Job: to press a small brake pad on a lamp's swivel shaft, so that the arm does not drift but still turns by hand.

- The shaft is 29.95 mm across, inside a steel sleeve of 31 mm bore and 48 mm outside. The sleeve has radial M10 × 1 holes.
- The pad is a brass pin, 6 mm across and 5 mm long.
- Behind it sits a stack of disc springs, 6 mm across. It is 2.7 mm high when free and gives 110 N at 2.1 mm.
- The part must hold and guide both, and set the force from outside with a common key.
- It must never touch the shaft.
- The outside is within reach of hands and is wiped daily.
- Each lamp has six, so 1,200 a year.

One turned part does the guiding, pressing and adjusting. It is an M10 × 1 screw, 8.5 mm under the head, with a 6.2 mm pocket 6 mm deep in its tip. Springs and pad drop into the pocket, and 3.9 mm of the pad stays guided.

At 110 N the tip stands 1.1 mm off the shaft and the head about 0.6 mm off the sleeve, so the force is set by turning. The fine pitch helps: a tenth of a turn moves it 0.1 mm.

Friction alone doesn't hold that setting. The head never seats, and at 110 N friction resists loosening with only about 0.1 N·m, or 14 N at the head's rim, so a firm wipe could turn a plain screw and let the arm drift. The thread therefore carries a nylon locking patch, about 4 mm long, in the middle of its 6.5 mm. The patch is specified to resist turning with at least 1 N·m, or 140 N at the rim; the key can still turn it.

A 4 mm hexagon socket is broached in the 14 mm head. A 2 mm web remains between the socket's pilot hole and the pocket. The 2 mm thread relief lies under the head, above the pocket, so it does not thin the pocket's wall.

With 1,200 a year and light loads, free-cutting steel 11SMnPb30 would suit the lathe. But blackened, it would rust, since daily wiping takes off the oil that protects it. The screw is turned from free-cutting stainless steel 1.4305 instead, and left bare.

CAD program (FreeCAD, mm):

```python
"""Brake screw, of bare stainless steel 1.4305, with a nylon locking patch 4 long in mid-thread."""

import math

import FreeCAD as App
import Part
from FreeCAD import Vector

BRAKE_HEAD_D, BRAKE_HEAD = 14, 3
BRAKE_D = 10
BRAKE_L = 8.5
BRAKE_KEY = 4
BRAKE_ROOM = 6
PAD_D = 6
RELIEF = 2

room = PAD_D + 0.2
depth = BRAKE_HEAD - 0.5

# head, thread relief and threaded length, from the shoulder at z = 0
profile = [
    Vector(0, 0, BRAKE_HEAD),
    Vector(BRAKE_HEAD_D / 2 - 1, 0, BRAKE_HEAD),
    Vector(BRAKE_HEAD_D / 2, 0, BRAKE_HEAD - 1),
    Vector(BRAKE_HEAD_D / 2, 0, 0),
    Vector(BRAKE_D / 2 - 0.7, 0, 0),
    Vector(BRAKE_D / 2 - 0.7, 0, -RELIEF),
    Vector(BRAKE_D / 2, 0, -RELIEF),
    Vector(BRAKE_D / 2, 0, -BRAKE_L + 0.7),
    Vector(BRAKE_D / 2 - 0.7, 0, -BRAKE_L),
    Vector(0, 0, -BRAKE_L),
]
pin = Part.Face(Part.makePolygon(profile + profile[:1])).revolve(
    Vector(0, 0, 0), Vector(0, 0, 1), 360
)

# room for the pad
pin = pin.cut(Part.makeCylinder(room / 2, BRAKE_ROOM, Vector(0, 0, -BRAKE_L)))

# hex key socket and its pilot bore
bore = Part.makeCylinder(BRAKE_KEY / 2, BRAKE_HEAD + 0.5, Vector(0, 0, -0.5))
corner = (BRAKE_KEY + 0.06) / math.cos(math.pi / 6) / 2
hexagon = [
    Vector(corner * math.cos(i * math.pi / 3), corner * math.sin(i * math.pi / 3), BRAKE_HEAD)
    for i in range(6)
]
socket = Part.Face(Part.makePolygon(hexagon + hexagon[:1])).extrude(Vector(0, 0, -depth))

result = pin.cut(bore).cut(socket)
Part.show(result)
```
